Design the shaft of a direct-drive propeller motor. Heights are from the lower face of the lower bearing.

Two ball bearings, 12 mm bore and 8 mm wide, sit with a spacer between them in a stack 31 mm high. Their inner rings are 17 mm across. A 15 mm washer with an M5 screw closes the stack from below. The fixed tower round the upper bearing ends at 32.5. The motor's rotating bell, 2.5 mm thick at its centre, rests on the shaft at 40.5. On it lies a blade clamp 7 mm thick. Both have a 10 mm centre hole and four M4 screws on a 20 mm circle.

Thrust pulls up with 155 N at up to 3375 rpm. The drive torque goes from bell to clamp and does not pass down the shaft. Rain can reach it. Quantity: 1200 a year.

Everything that matters here is concentric, so the shaft is turned from 420 stainless bar and passivated against rain.

The 12 mm journal starts 0.3 mm above the lower bearing's face, so the end washer clamps the inner rings and not the shaft. A 15 mm shoulder at 31 stops the stack, and rests on the 17 mm inner ring only. A 30 mm flange, 4 mm thick, starts at 36.5, which is 4 mm clear of the fixed tower. It has four M4 threads for the screws that clamp bell and blades.

Above it, a 10 mm pilot 10 mm long passes through the bell and the clamp, so one diameter centres both. The shaft is solid above the M5 tapping hole. A 7 mm bore, 30 mm deep from the top, would save 9 g, but it would be an open cup that holds up to 1.2 ml of rain, and 420 pits in standing water even when passivated. Rain would also stand on a pilot that ended below the clamp's top, so this one ends 0.5 mm above it. The smallest section, a ring of 93 mm² round the M5 thread, carries 155 N at about 2 MPa.

The part in CadQuery (millimetres):

```python
"""Rotor shaft."""

import cadquery as cq

PITCH = {2: 0.4, 2.5: 0.45, 3: 0.5, 4: 0.7, 5: 0.8, 8: 1.25}
BOX_Z = (20, 40.5)
LID_T = 1.5
MOTOR_Z = BOX_Z[1] + LID_T
SHAFT_D = 12
BEARING_STACK = 31
BELL_UNDER = 82.5
FLANGE_D, FLANGE_T, SHOULDER_D, PILOT_D, PILOT_TOP = 30, 4, 15, 10, 92.5  # the pilot is solid and ends above the blade clamp, so that no rain stands on it
PROP_SCREWS = [(10, 0), (0, 10), (-10, 0), (0, -10)]


def tap(point, size, depth):
    """Blind threads, with the tap drill's run-out under them."""
    start = cq.Workplane("XY", origin=point)
    thread = start.circle(size / 2).extrude(depth)
    run_out = start.circle((size - PITCH[size]) / 2).extrude(depth + 2.5 * PITCH[size])
    return thread.union(run_out)


def shaft_profile():
    """z = 0 on the lower face of the lower bearing. The journal is a little short, so that the end screw clamps the inner rings."""
    r, under, top, pilot = SHAFT_D / 2, BELL_UNDER - MOTOR_Z, PILOT_TOP - MOTOR_Z, PILOT_D / 2 - 0.01
    return ([(r - 0.5, 0.3), (r, 0.8), (r, BEARING_STACK), (SHOULDER_D / 2, BEARING_STACK), (SHOULDER_D / 2, under - FLANGE_T), (FLANGE_D / 2, under - FLANGE_T)],
            [(pilot - 0.5, top), (pilot, top - 0.5), (pilot, under), (FLANGE_D / 2, under)])


journal, pilot = shaft_profile()
shaft = (
    cq.Workplane("XZ")
    .polyline([(0, journal[0][1]), *journal, *pilot[::-1], (0, pilot[0][1])])
    .close()
    .revolve(360, (0, 0), (0, 1))
)
prop_holes = (
    cq.Workplane("XY", origin=(0, 0, BELL_UNDER - MOTOR_Z))
    .pushPoints(PROP_SCREWS)
    .circle(4 / 2)
    .extrude(-FLANGE_T)
)

result = shaft.cut(tap((0, 0, journal[0][1]), 5, 11)).cut(prop_holes)
```
